A micro motor must be held down on the plastic deck of a toy car, exactly midway between two columns of pilot holes, because its gear mesh depends on it. The can is 8 mm wide with round sides and 6 mm high between two flats; it lies on one flat. From a datum on the deck under the can's axis, pilot holes for 2 mm tapping screws lie at 10 mm to each side and 2.5 mm fore and aft. Two screws hold the clamp, one on each side, at opposite corners. Toward the can's shaft end, the tips of other screws stand 0.7 mm out of the deck, from 5.25 mm off the datum. The deck's end and a foam pad limit the room to 12.5 mm each side. Gear forces stay below 0.1 N; handling is what could shift the motor. A child fits it with a screwdriver, sometimes with damp hands. The kit runs at 200,000 a year, and cost matters.

The clamp has to centre the can as well as press it down, so I make it a spring: a hat section stamped from 0.3 mm spring-hard 301 strip. Its legs are formed 7.9 mm apart and clip onto the 8 mm can. Its crown is 5.85 mm above the deck, 0.15 mm lower than the motor, so the screws pull it tight.

I estimate 20 N at each screw and 530 MPa in the strip, to be tested; mild steel would take a set. Stainless strip also needs no plating, which saves a step.

Shoulders sloping at 60° follow the can's round sides. The strap is 24.4 mm long, inside the 25 mm available, and 9.6 mm wide. Screw holes are 2.1 mm, so the screws locate it within 0.05 mm. Each foot has three holes, and its corners are rounded 2 mm. Either outer hole takes the screw; the inner one, 7.5 mm out, has no pilot under it here.

A stamped edge this thin, left square, can cut the child who presses the strap onto the can. So the straps are tumbled after stamping, to leave no burr and round the edges by about 0.05 mm. That is a step more, but it is done in bulk.

CAD program (FreeCAD, mm):

```python
"""Motor strap. A hat section along x, with its feet on z = 0."""

import math

import FreeCAD as App
import Part
from FreeCAD import Vector

GRID = 5
SCREW_HOLE_D = 2.1  # close, so that the screws locate the strap, and with it the motor
MOTOR_D = 8
MOTOR_H = 6
STRAP_L, STRAP_W, STRAP_CORNER = 24.4, 9.6, 2
STRAP_T = 0.3  # spring-hard strip; tumbled after stamping: no burr, and all edges rounded by about 0.05 (not modelled)
STRAP_FOOT_R, STRAP_FLANK_R, STRAP_CROWN_R, STRAP_FLAT, STRAP_SLOPE = 1.2, 2.6, 1.2, 0.3, 60
STRAP_PINCH = 0.1  # the legs are formed this much closer than the can is wide: they clip onto it and centre it
STRAP_NIP = 0.15  # the crown is formed this much lower than the motor: each screw squeezes it with 20 N
STRAP_SPAN = MOTOR_D - STRAP_PINCH
STRAP_HOLES = [(s * x * GRID, y * GRID) for s in (-1, 1) for x, y in ((2, -0.5), (2, 0.5), (1.5, 0))]


def polar(radius, degrees):
    return radius * math.cos(math.radians(degrees)), radius * math.sin(math.radians(degrees))


def strap_runs():
    """The flat lengths of one half of the strap: crown, leg and foot."""
    cos, sin = polar(1, STRAP_SLOPE)
    crown = STRAP_SPAN / 2 - STRAP_CROWN_R * sin - STRAP_FLAT * cos - STRAP_FLANK_R * (1 - sin)
    leg = MOTOR_H - STRAP_NIP - STRAP_CROWN_R * (1 - cos) - STRAP_FLAT * sin - STRAP_FLANK_R * cos - STRAP_FOOT_R - STRAP_T
    foot = (STRAP_L - STRAP_SPAN) / 2 - STRAP_T - STRAP_FOOT_R
    return crown, leg, foot


def step(point, length, degrees):
    """The point at this distance and direction in the xz plane."""
    x, z = polar(length, degrees)
    return point + Vector(x, 0, z)


crown, leg, foot = strap_runs()
sides, starts, ends = [], [], []
for height, out in ((MOTOR_H - STRAP_NIP, 0), (MOTOR_H - STRAP_NIP + STRAP_T, STRAP_T)):
    point, heading = Vector(0, -STRAP_W / 2, height), 0
    starts.append(point)
    side = []
    # each flat length, with the radius and the angle of the bend after it
    for length, radius, turn in (
        (crown, STRAP_CROWN_R + out, -STRAP_SLOPE),
        (STRAP_FLAT, STRAP_FLANK_R + out, STRAP_SLOPE - 90),
        (leg, STRAP_FOOT_R + STRAP_T - out, 90),
    ):
        bend = step(point, length, heading)
        side.append(Part.LineSegment(point, bend).toShape())
        half_turn = math.radians(abs(turn)) / 2
        middle = step(bend, 2 * radius * math.sin(half_turn / 2), heading + turn / 4)
        point = step(bend, 2 * radius * math.sin(half_turn), heading + turn / 2)
        side.append(Part.Arc(bend, middle, point).toShape())
        heading += turn
    ends.append(step(point, foot, heading))
    side.append(Part.LineSegment(point, ends[-1]).toShape())
    sides.append(side)

# around the section: down the inside, across the end of the foot, back up the outside
inside, outside = sides
foot_end = Part.LineSegment(*ends).toShape()
crown_middle = Part.LineSegment(*starts).toShape()
section = Part.Face(Part.Wire(inside + [foot_end] + outside[::-1] + [crown_middle]))
half = section.extrude(Vector(0, STRAP_W, 0))
strap = half.fuse(half.mirror(Vector(0, 0, 0), Vector(1, 0, 0))).removeSplitter()

corners = [
    e for e in strap.Edges
    if abs(abs(e.CenterOfMass.x) - STRAP_L / 2) < 0.001 and e.BoundBox.YLength < 0.001
]
strap = strap.makeFillet(STRAP_CORNER, corners)
for x, y in STRAP_HOLES:
    strap = strap.cut(Part.makeCylinder(SCREW_HOLE_D / 2, STRAP_T + 2, Vector(x, y, -1)))

result = strap
Part.show(result)
```
